Under each of a conveyor's two drive wheels hangs a box that catches what the belt sheds, and this piece joins the box to the wheel's housing; 40 a year. The box is 50.8 x 127 mm outside with 1.5 mm walls. From its middle, the 25 mm belt runs lengthwise 5 to the left, over an opening 70 long in the housing; the housing's two M4 threads lie 18 to the right and 52 either way along the box. The screws are reached only from inside the box, whose lower end is open, and the load is little more than the box's own weight.

The lid has the box's own outline, so a weld can run round the joint. Its slot is 26 x 70, centred 5 to the left: a little wider than the belt and as long as the housing's opening, so its ends leave no ledge for debris.

Two 4.5 holes take the M4 screws. At 18 from the middle, a 7 mm screw head ends at 21.5 and clears the box's inner wall by 2.4, so a long key can reach it from below.

The load would allow thin sheet. Mild steel of 4.76 is used because it stays flat against the housing after the thin box is welded to it. Laser cutting makes the outline, slot and holes in one pass. The piece is tumbled, welded and then powder-coated with the box.

The model, in CadQuery:

```python
"""Catch box lid."""

import cadquery as cq

CLEAR = {3: 3.4, 4: 4.5, 5: 5.5, 6: 6.6, 8: 9, 10: 11, 16: 17.5}  # ISO 273 clearance holes

TUBE = 50.8
SIDE_W = 50
STRAND_X = 20
CATCH = (TUBE, 127)
CATCH_LID_T = 4.76
CATCH_SCREWS = [(0, -104 / 2), (0, 104 / 2)]
CATCH_SLOT = (26, 70)


def slab(w, h, start, end, x=0, y=0, radius=0):
    """A rectangle with round corners, extruded between two levels."""
    return (
        cq.Workplane("XY", origin=(x, y, start))
        .rect(w, h)
        .extrude(end - start)
        .edges("|Z")
        .fillet(radius)
    )


def make_catch_box_lid():
    lid = slab(*CATCH, -CATCH_LID_T, 0, radius=4)
    slot = slab(*CATCH_SLOT, -CATCH_LID_T, 0, x=STRAND_X - SIDE_W / 2, radius=4)
    return (
        lid.cut(slot)
        .copyWorkplane(cq.Workplane("XY", origin=(SIDE_W / 2 - 7, 0, 0)))
        .pushPoints(CATCH_SCREWS)
        .hole(CLEAR[4])
    )


result = make_catch_box_lid()
```
